This is the deck of a small solar toy car, and everything else is fixed to it. Datum: middle of the underside, x to the rear, y across, z up.

- Four axle brackets screw on from below, each with two ST2.2 tapping screws 5 mm apart in x, centred at x = ±25, y = ±16.5.
- The axles lie 3.5 mm below the underside. The motor rests on top with its axis 3 mm above that face. Motor and axle are to be 9 mm apart in height, to which the plate's thickness may add or take 0.05 mm.
- The motor's clamp takes two screws, at (27.5, -12.5) and (7.5, -7.5).
- A 30 x 25 mm solar panel is taped on top, centred at (-11, 2.5).
- Pupils add parts from sets with a 5 mm hole pitch.
- A gear disc turns from y = -22.4 outward.
- A hand presses 50 N on panel or motor.
- Mass at most 5 g; 200,000 a year.

The shafts settle the thickness: 9 - 3.5 - 3 = 2.5 mm. That also gives an ST2.2 screw 1.1 diameters of thread. I mould the plate in ABS, 60 x 38 mm, with 1.75 mm pilot holes right through.

Six rows of holes follow the 5 mm pitch and two more lie at y = ±16.5 for the brackets. With holes alone the plate would weigh about 5.4 g, so four windows bring it to about 4 g. The two long ones leave a 10.5 mm rail down the middle and 5.25 mm rails at the sides, which carry the panel's tape and the brackets.

The front bar is also only 5.25 mm wide and bends most under a hand on the panel, so the window corners are rounded 0.8 mm. Its stress is to be tested.

The mould parts at the underside. Outer edge and windows have 1° of draft, and the top edge is rounded 0.4 mm for the fingers.

The model, in build123d:

```python
"""Chassis plate."""

from build123d import *

GRID = 5
GRID_COLUMNS, GRID_ROWS = 12, 6
EDGE_ROW_Y = 16.5  # the two outer rows, which take the brackets
PLATE_L, PLATE_W, PLATE_T = 60, 38, 2.5
PLATE_CORNER_R, PLATE_EDGE_R = 0.8, 0.4
PILOT_D = 1.75  # pilot for ST2.2 tapping screws
LONG_WINDOW = (29.5, 8.5)
LONG_WINDOW_AT = (-10, 9.5)
SMALL_WINDOW = (9.5, 5.5)
SMALL_WINDOW_AT = (20, 7.5)
WINDOW_CORNER_R = 0.8  # so that the corners don't notch the front bar
DRAFT = 1
UP = (Align.CENTER, Align.CENTER, Align.MIN)


def plate_windows():
    """Size and middle of the four windows."""
    return [(size, (x, side * y)) for size, (x, y) in ((LONG_WINDOW, LONG_WINDOW_AT), (SMALL_WINDOW, SMALL_WINDOW_AT)) for side in (1, -1)]


def plate_holes():
    """The construction grid, less what falls in a window."""
    columns = [(i - (GRID_COLUMNS - 1) / 2) * GRID for i in range(GRID_COLUMNS)]
    rows = [-EDGE_ROW_Y, *((j - (GRID_ROWS - 1) / 2) * GRID for j in range(GRID_ROWS)), EDGE_ROW_Y]
    return [(x, y) for x in columns for y in rows if not any(abs(x - u) < l / 2 and abs(y - v) < w / 2 for (l, w), (u, v) in plate_windows())]


def plate_slab():
    """The plate without its windows and holes."""
    with BuildPart(mode=Mode.PRIVATE) as slab:
        with BuildSketch():
            RectangleRounded(PLATE_L, PLATE_W, PLATE_CORNER_R)
        extrude(amount=PLATE_T, taper=DRAFT)
        fillet(slab.edges().group_by(Axis.Z)[-1], PLATE_EDGE_R)
    return slab.part


slab = plate_slab()
with BuildPart() as plate:
    add(slab)
    with BuildSketch():
        for size, at in plate_windows():
            with Locations(at):
                RectangleRounded(*size, WINDOW_CORNER_R)
    extrude(amount=PLATE_T, taper=DRAFT, mode=Mode.SUBTRACT)
    with Locations(*plate_holes()):
        Cylinder(PILOT_D / 2, PLATE_T, align=UP, mode=Mode.SUBTRACT)

result = plate.part
```
